Two identical keys on the front of a heat sealer, MODE and SEAL, need caps: 2,000 a year.

Each cap works a small switch on a board. From the board's front face, the switch body is 3.5 mm high and its round 3.5 mm stem ends at 9.5 mm. It travels 0.3 mm at 2.5 N.

The front panel has an 18.4 mm hole in line with each stem. At the hole's centre, the panel's inner face is 12.9 mm from the board and its outer face 15.4 mm. The panel is curved, so both faces slope by about 0.9 mm in 10 mm across the hole, in opposite directions for the two keys.

Caps go onto the stems first, then the board is fitted from behind. A cap must not come out through the panel, and the panel must never hold a switch pressed. It should stand out far enough to find with a gloved finger. The keys are wiped with 70% ethanol.

The same cap has to fit two holes that slope opposite ways, so it is round and can sit at any angle. It is moulded in ABS, since it combines a thin shell, a flange and a socket.

The cap is 17.6 mm across at the top, 0.3 to 0.4 mm clear of the hole all round. Its face stands 17.3 mm from the board, 1.9 mm proud at the hole's centre.

A 20.6 mm flange at the bottom of the skirt is wider than the hole and keeps the cap in. Its front is 11.4 mm from the board. Where the sloping panel comes nearest, about 0.55 mm is left, so the panel does not press the switch.

A central hub reaches down to 5 mm from the board, 1.5 mm above the switch body, which is ample for 0.3 mm of travel. Its 3.43 mm bore grips the 3.5 mm stem over 4.5 mm. A narrower core continues behind the face, so the hub does not leave a sink mark there. The skirt is 1.5 mm thick and the face 1.8 mm.

The part in FreeCAD (millimetres):

```python
"""Button. z = 0 is the hub's foot, 5 mm in front of the board, and z points out through the front panel.

PANEL_Y is the board's front face and BUTTON_Y the cap's face, both along the machine's depth.
"""

import FreeCAD as App
import Part
from FreeCAD import Vector

BUTTON_D = 17.6
BUTTON_Y = -61.3
PANEL_Y = -44
STEM_D = 3.5
STEM_FOOT = 5
STEM_TIP = 9.5
KEY_PLAY = 0.6


def socket(length, d=6.4):
    """A hub from z = 0 that is pushed on a switch's stem."""
    hub = Part.makeCone(d / 2 - 0.15, d / 2, length)
    return hub.cut(Part.makeCylinder((STEM_D - 0.07) / 2, STEM_TIP - STEM_FOOT))


top, skirt = PANEL_Y - STEM_FOOT - BUTTON_Y, 6.5 + KEY_PLAY
base = Vector(0, 0, top - skirt)

button = Part.makeCone(BUTTON_D / 2 + 0.1, BUTTON_D / 2, skirt, base)
rim = [e for e in button.Edges if e.CenterOfMass.z > top - 0.01]
button = button.makeFillet(0.8, rim)
button = button.fuse(Part.makeCylinder(BUTTON_D / 2 + 1.5, 1.2, base))  # keeps it behind the bezel
button = button.cut(Part.makeCone(BUTTON_D / 2 - 1.4, BUTTON_D / 2 - 1.5, skirt - 1.8, base))
button = button.fuse(socket(top - 1.8)).removeSplitter()
button = button.cut(Part.makeCone(1.4, 1.25, top - 1.8))

result = button.removeSplitter()
Part.show(result)
```
